- Keeps electrode leads and tubes together on the back of a tower, on their way up into a cable chain that is 20 x 14 mm inside.
- Datum: the lower of two M3 threads in the tower's back panel; the other is 60 mm above it. x counts outward from the panel.
- Pump: beside it, from y = -22 outward to -52, z = 15 to 57.
- Cap: its rim is at z = 72, and its back wall ends 3 mm off the panel.
- Chain bracket: starts at z = 86, x = 5 to 23, y = -33 to -5. The tongue that it is screwed to stands out to x = 5, from z = 85 up, y = -32 to -6.
- Leads must go in sideways, with plugs on, and the screws must stay reachable.
- Load: the pull of a few leads. Splashes. 400 a year.

Leads with plugs cannot be threaded through a closed duct, so the guide is a channel that is open on one side. A flange lies on the panel, a wall stands 33.5 mm out at y = -15, and a 10 mm lip turns back along its outer edge. Between flange and lip there is 30.5 mm, and the lip covers 8.5 mm beside the wall. That makes 259 mm², against 280 mm² in the chain: enough for a few leads, but not for all that the chain could hold.

The lip ends at y = -5. The screws, at y = 0, are therefore in the open and a driver goes straight in.

The flange stops at z = 70, 2 mm below the cap's rim. Above that the wall continues, but starts 4.5 mm off the panel, so it clears the cap, and its main edge ends at z = 84, 2 mm under the chain bracket and 1 mm under the bracket's tongue. The wall has a sloping horn at each end.

It is 1.5 mm 5052 sheet, laser-cut, folded twice, tumbled to take the edge off for the leads, and powder-coated.

The model, in FreeCAD:

```python
"""Cable guide.

The origin is on the panel, at the wall's outer face and the flange's lower edge; the brief's datum, the lower thread, is at (0, 15, 12).
CAP_Z and GUIDE_Z are the heights of the cap's rim and of this origin above the bench.
"""

import math

import FreeCAD as App
import Part
from FreeCAD import Vector

FRONT = Vector(-1, 0, 0)
CLEAR = {3: 3.4, 4: 4.5, 5: 5.5, 6: 6.6}
SHEET = 1.5  # the inside radius of the folds is one thickness too
CAP_Z = 457
GUIDE_Z = 373
GUIDE_H = 96
GUIDE_DEPTH = 33.5
GUIDE_FLANGE = 22
GUIDE_LIP = 10
GUIDE_SCREW_AT = [(0, 15, 12), (0, 15, 72)]


def outline(corners):
    """A polygon; a third number rounds that corner."""
    points = [Vector(c[0], c[1], 0) for c in corners]
    ends, arcs = [], []
    for i, c in enumerate(corners):
        p = points[i]
        if len(c) > 2 and c[2]:
            r = c[2]
            u = (points[i - 1] - p).normalize()
            v = (points[(i + 1) % len(points)] - p).normalize()
            half = u.getAngle(v) / 2
            run = r / math.tan(half)
            start, end = p + u * run, p + v * run
            middle = p + (u + v).normalize() * (r / math.sin(half) - r)
            arcs.append(Part.Arc(start, middle, end).toShape())
            ends.append((start, end))
        else:
            arcs.append(None)
            ends.append((p, p))
    edges = []
    for i, arc in enumerate(arcs):
        if arc:
            edges.append(arc)
        edges.append(Part.LineSegment(ends[i][1], ends[(i + 1) % len(ends)][0]).toShape())
    return Part.Face(Part.Wire(edges))


def folded(path, t):
    """The section of a sheet that lies to the left of a path, with square bends of inside radius t."""
    ways = [Vector(b[0] - a[0], b[1] - a[1], 0).normalize() for a, b in zip(path, path[1:])]
    near, far = [], []
    for p, a, b in zip(path, [ways[0], *ways], [*ways, ways[-1]]):
        turn = round(a.cross(b).z)
        left = Vector(-a.y, a.x, 0) + Vector(-b.y, b.x, 0) * abs(turn)
        near.append((*p, t * {0: 0, 1: 2, -1: 1}[turn]))
        far.append((p[0] + left.x * t, p[1] + left.y * t, t * {0: 0, 1: 1, -1: 2}[turn]))
    return outline(near + far[::-1])


def holes(points, way, d, depth):
    """Holes into a face that looks along way."""
    return [Part.makeCylinder(d / 2, depth, Vector(*p), way * -1) for p in points]


bend, neck, foot, lip = 2 * SHEET, GUIDE_DEPTH - 9, CAP_Z - GUIDE_Z - 2, (18, 75)
wall = [(bend, 0), (neck, 0, 3), (GUIDE_DEPTH - 2, -4.5, 2), (GUIDE_DEPTH, 12, 2), (neck, lip[0] - 2), (neck, lip[0]), (GUIDE_DEPTH - bend, lip[0]),
        (GUIDE_DEPTH - bend, lip[1]), (neck, lip[1]), (neck, lip[1] + 2), (GUIDE_DEPTH, GUIDE_H - 12, 2), (GUIDE_DEPTH - 2, GUIDE_H + 5.5, 2), (neck, GUIDE_H, 3),
        (bend + SHEET, GUIDE_H), (bend + SHEET, foot), (bend, foot)]

web = outline(wall)
web.rotate(Vector(0, 0, 0), Vector(1, 0, 0), 90)
part = web.extrude(Vector(0, SHEET, 0))

flange = folded([(0, GUIDE_FLANGE), (0, 0), (bend + 1, 0)], SHEET).extrude(Vector(0, 0, foot))
edge = folded([(neck, 0), (GUIDE_DEPTH, 0), (GUIDE_DEPTH, GUIDE_LIP)], SHEET).extrude(Vector(0, 0, lip[1] - lip[0]))
edge.translate(Vector(0, 0, lip[0]))

part = part.fuse([flange, edge]).removeSplitter()
part = part.cut(holes(GUIDE_SCREW_AT, FRONT, CLEAR[3], SHEET))

result = part
Part.show(result)
```
